A recirculating chiller, 42 kg when full, stands on this floor piece, and one of the two people who carry it grips its front edge. In mm from the bench under the middle of the cabinet's front (x right, y rearward, z up), its underside is at z 22 on four feet at x ±106, y 135 and 525; it lies between a bulkhead at y 33.2, a rear panel at y 588.8 and side panels at x ±121.8, and joins the first two at z 35, at x ±65 and ±85. On it stand an 11.5 kg compressor at four points 101.6 × 165 about (14, 478), a pump bracket at four points 138 × 80 about (-26, 290), the condenser at x -102 and 92, y 68 and 112, and a pipe clip at (81, 302); three earth wires end on it, and we need 1,500 a year.

The feet share 42 × 9.81 = 412 N, on average 103 N each. I punch and fold the base from 2 mm DC01 steel and powder coat it, leaving the earth points bare.

A flat sheet 243 mm wide would sag between the feet: its second moment is 243 × 2³ / 12 = 162 mm⁴. Edges turned up 22 mm along both sides put 2 × 2 × 20 = 80 mm² of steel, centred 11 mm above the middle of the 486 mm² floor, and so add about 2 × 2 × 20³ / 12 + 80 × 486 / 566 × 11² = 11,000 mm⁴. Turned up, they also leave the underside clear for feet and hands. All four flanges stop 4 mm short of the corners, so that the bends don't run into each other.

The end flanges hold pressed-in M4 nuts, because the bulkhead and rear panel are screwed on from outside. The pump bracket gets the same nuts under the floor and is screwed down from above. The compressor's four 6 mm holes take pressed-in studs: it is lowered over them and needs no spanner underneath.

CAD program (FreeCAD, mm):

```python
"""Base."""

import math

import FreeCAD as App
import Part
from FreeCAD import Vector

Y, Z = Vector(0, 1, 0), Vector(0, 0, 1)
BOTH = (-1, 1)
D = 592
FLOOR = 22
T, T_HEAVY = 1.2, 2  # sheet; each inside bend radius is one thickness
CLEAR_M4, NUT_HOLE, FOOT_NUT_HOLE, POST_HOLE = 4.5, 5.4, 6.4, 7.1
BULKHEAD_Y = 32
REAR_Y = D - T - 0.8  # the side panels' flanges clear eight coats of powder
ROOM_Y0, ROOM_Y1, BASE_Z = BULKHEAD_Y + T, REAR_Y - T, FLOOR + T_HEAVY
CHASSIS_W = 243
FIN_PITCH = 2
FINS = 85
COIL_X = -5
COIL_W = FINS * FIN_PITCH
COMPRESSOR, COMPRESSOR_FEET = Vector(14, 478, BASE_Z + 15), (101.6, 165)
POST, CLIP_T, CLIP_ARM = BULKHEAD_Y, 0.8, 9  # a long standoff, a P-clip's band, and how far its screw stands from what it holds
DRIER_D = 24
DRIER = Vector(102, 240, FLOOR + POST + CLIP_T + DRIER_D / 2)
PUMP = Vector(-26, 290, 126)


def pattern(centre, dx, dy):
    return [centre + Vector(i * dx / 2, j * dy / 2, 0) for i in BOTH for j in BOTH]


FEET = [Vector(s * 106, y, FLOOR) for s in BOTH for y in (135, 525)]
BULKHEAD_SCREWS = [Vector(s * 65, BULKHEAD_Y, 35) for s in BOTH]
REAR_SCREWS = [Vector(s * 85, REAR_Y, 35) for s in BOTH]
COIL_SCREW_X = [COIL_X + s * (COIL_W / 2 + 12) for s in BOTH]
COIL_FOOT = [Vector(x, y, FLOOR) for x in COIL_SCREW_X for y in (68, 112)]
DRIER_POST = Vector(DRIER.x - DRIER_D / 2 - CLIP_ARM, DRIER.y + 62, FLOOR)
COMPRESSOR_STUDS = pattern(Vector(COMPRESSOR.x, COMPRESSOR.y, FLOOR), *COMPRESSOR_FEET)
PUMP_FEET = pattern(Vector(PUMP.x, PUMP.y, BASE_Z + T_HEAVY), 138, 80)
EARTH_STUDS = [Vector(80, 360, FLOOR), Vector(-100, 480, FLOOR), Vector(-90, 400, FLOOR)]


def holes(places, d, axis=Z):
    return [Part.makeCylinder(d / 2, 12, place - axis * 6, axis) for place in places]


def tray(w, h, t, side, end):
    """A sheet w x h outside, with flanges (height, length) folded up at its sides and ends."""
    r = 2 * t
    floor = Part.makeBox(w - 2 * r, h - 2 * r, t, Vector(r - w / 2, r - h / 2, 0))
    flanges = []
    for angle, size, (height, length) in ((0, w, side), (90, h, end), (180, w, side), (270, h, end)):
        x, y = size / 2, -length / 2
        bend = Vector(x - r, y, r)
        diagonal = Vector(math.sqrt(0.5), 0, -math.sqrt(0.5))
        outside = Part.Arc(Vector(x - r, y, 0), bend + diagonal * r, Vector(x, y, r)).toShape()
        upright = Part.makePolygon([
            Vector(x, y, r),
            Vector(x, y, height),
            Vector(x - t, y, height),
            Vector(x - t, y, r),
        ])
        inside = Part.Arc(Vector(x - t, y, r), bend + diagonal * t, Vector(x - r, y, t)).toShape()
        root = Part.makeLine(Vector(x - r, y, t), Vector(x - r, y, 0))
        profile = Part.Face(Part.Wire([outside] + upright.Edges + [inside, root]))
        flanges.append(profile.extrude(Y * length).rotated(Vector(0, 0, 0), Z, angle))
    return floor.multiFuse(flanges).removeSplitter()


length = ROOM_Y1 - ROOM_Y0
side, end = (22, length - 8), (22, CHASSIS_W - 8)
base = tray(CHASSIS_W, length, T_HEAVY, side, end).translated(Vector(0, ROOM_Y0 + length / 2, FLOOR))
base = base.cut(
    holes(BULKHEAD_SCREWS + REAR_SCREWS, NUT_HOLE, Y)
    + holes(PUMP_FEET, NUT_HOLE)
    + holes(FEET, FOOT_NUT_HOLE)
    + holes(COIL_FOOT, CLEAR_M4)
    + holes(COMPRESSOR_STUDS, 6)
    + holes(EARTH_STUDS, 4)
    + holes([DRIER_POST], POST_HOLE)
)

result = base
Part.show(result)
```
